Under a small home robot, a battery pack stands in a bay that opens through the floor, and this cover closes it. The pack weighs 300 g, is 112 mm long and 19 mm wide, and is pressed lightly down on the cover by foam. Around the bay lies a recess of 140.4 x 24.4 mm, 2 mm deep, with 3.2 mm corners; two bosses for 2.9 mm tapping screws stand on its long centre line, 65 mm either side of the middle. The floor is 15 mm above the ground and crosses door sills 10 mm high, so the cover should lie flush and nothing may hang more than 4 mm below it. Owners remove it with a screwdriver. Yearly need: 2,000.

This is a flat lid that has to hold a pack up and stay flush. I mould it in ABS as a 140 x 24 mm plate, 2 mm thick, which fills the recess's depth and leaves 0.2 mm all round. The corners have a 3 mm radius, and the edges carry 1 degree of draft.

Two 3.3 mm holes at 65 mm from the middle take the screws, whose heads stand 2.4 mm proud. The pack is stiff and ends 56 mm from the middle, so when the thin plate gives, the load moves to the pack's ends, only 9 mm inside the screws. The plate needs no ribs, which would take room from the pack.

Five shallow grooves across the outside, 1.5 mm wide and 0.5 mm deep, give a fingertip some grip once the screws are out.

The model, in FreeCAD:

```python
"""Battery hatch."""

import math
import FreeCAD as App
import Part
from FreeCAD import Vector

DRAFT = 1.0
CLEAR_ST = 3.3
HATCH_L, HATCH_W, HATCH_T, HATCH_SCREW = 140, 24, 2, 65
SIDES = (-1, 1)


def tan(degrees):
    return math.tan(math.radians(degrees))


def rounded_rectangle(length, width, radius, z):
    """A wire centred on the z axis, at height z."""
    x, y = length / 2 - radius, width / 2 - radius
    arcs = []
    for i, (cx, cy) in enumerate(((x, y), (-x, y), (-x, -y), (x, -y))):
        circle = Part.Circle(Vector(cx, cy, z), Vector(0, 0, 1), radius)
        arcs.append(Part.ArcOfCircle(circle, i * math.pi / 2, (i + 1) * math.pi / 2))
    edges = []
    for arc, following in zip(arcs, arcs[1:] + arcs[:1]):
        edges.append(arc.toShape())
        edges.append(Part.LineSegment(arc.EndPoint, following.StartPoint).toShape())
    return Part.Wire(edges)


def tapered(size, start, end, draft, radius):
    """A block along z: of that size at start, and larger by its draft toward end."""
    more = abs(end - start) * tan(draft)
    wires = []
    for z, grow in ((start, 0), (end, more)):
        length, width = (s + 2 * grow for s in size)
        wires.append(rounded_rectangle(length, width, radius + grow, z))
    return Part.makeLoft(wires, True, True)


hatch = tapered((HATCH_L, HATCH_W), 0, HATCH_T, -DRAFT, 3)
for side in SIDES:
    hatch = hatch.cut(Part.makeCylinder(CLEAR_ST / 2, 10, Vector(side * HATCH_SCREW, 0, -5)))
for i in range(5):  # grip
    x = (i - 2) * 4
    hatch = hatch.cut(Part.makeBox(1.5, 14, 1, Vector(x - 1.5 / 2, -7, -0.5)))

result = hatch
Part.show(result)
```
